Two lift batteries ride in the nose of a survey drone to balance its rear engine. Design the shelf that they are strapped to.

Datum: x forward, y from the centre.
- It spans two cross frames, each 4 thick, centred at x = 488 and x = 293. Each has two slots for tenons 24 wide and 4 thick at y = ±30.
- The hull narrows: inside half width 65 at x = 486 and 115 at x = 295.
- Batteries: two, each 165 x 65 x 58 mm and 1.35 kg, side by side with 1 mm between, centred at x = 399.
- Two straps, 20 wide and 1.5 thick, go round both batteries and the shelf at x = 345 and 415.
- Two connector sockets, 32 x 16, are glued on top at x = 315, y = ±84.
- Flight load 3 g. Quantity 150 a year.

At 3 g the packs press with 79 N. Over the 191 mm between the frames that bends the shelf by about 2.2 N m. I take 4 mm birch plywood, laser-cut and varnished. At the front strap, with all cut-outs taken off, about 113 mm of width remains, and the stress is some 7 MPa.

The plan is a trapezium, 124 mm wide in front and 212 behind. It follows the narrowing hull, and the wide rear end has room for both sockets beside the packs. The packs' front corners overhang by a few millimetres, which the straps allow.

Strap slots are 23 x 4 mm, just outside the pair of packs at y = ±66.5, so a tight strap also holds them sideways. A window of 130 x 36 mm under the packs saves weight. The tenons end flush with the far faces of the frames and are bonded there.

The part in CadQuery (millimetres):

```python
"""Battery tray."""

import cadquery as cq

FRAME = 4
NOSE_FRAME_X = 488
BAY_FRAME_X = 293
BATTERY_TRAY = (268, 30)
TENON = 24
PACK_X = 399
PACK_W = 65
PACK_STRAPS = (345, 415)
STRAP_W = 20


def tray(front, rear, halves, tenon_y, slots=()):
    """Lies between two frames, with two tenons in each. slots: (x, y, length, width)."""
    front, rear = front - FRAME / 2, rear + FRAME / 2
    part = (
        cq.Workplane("XY")
        .polyline([(front, halves[0]), (rear, halves[1]), (rear, -halves[1]), (front, -halves[0])])
        .close()
        .extrude(FRAME / 2, both=True)
    )
    tenons = (
        cq.Workplane("XY")
        .pushPoints([((front + rear) / 2, way * tenon_y) for way in (1, -1)])
        .box(front - rear + 2 * FRAME, TENON, FRAME)
    )
    part = part.union(tenons)
    for x, y, length, width in slots:
        slot = (
            cq.Workplane("XY")
            .box(length, width, FRAME)
            .edges("|Z")
            .fillet(min(length, width) * 0.3)
            .translate((x, y, 0))
        )
        part = part.cut(slot)
    return part


def strap_slots(x, y, width):
    return [(x, y + way * (width / 2 + 1), STRAP_W + 3, 4) for way in (1, -1)]


slots = [*(slot for x in PACK_STRAPS for slot in strap_slots(x, 0, 2 * PACK_W + 1)), (PACK_X, 0, 130, 36)]

result = tray(NOSE_FRAME_X, BAY_FRAME_X, (62, 106), BATTERY_TRAY[1], slots)
```
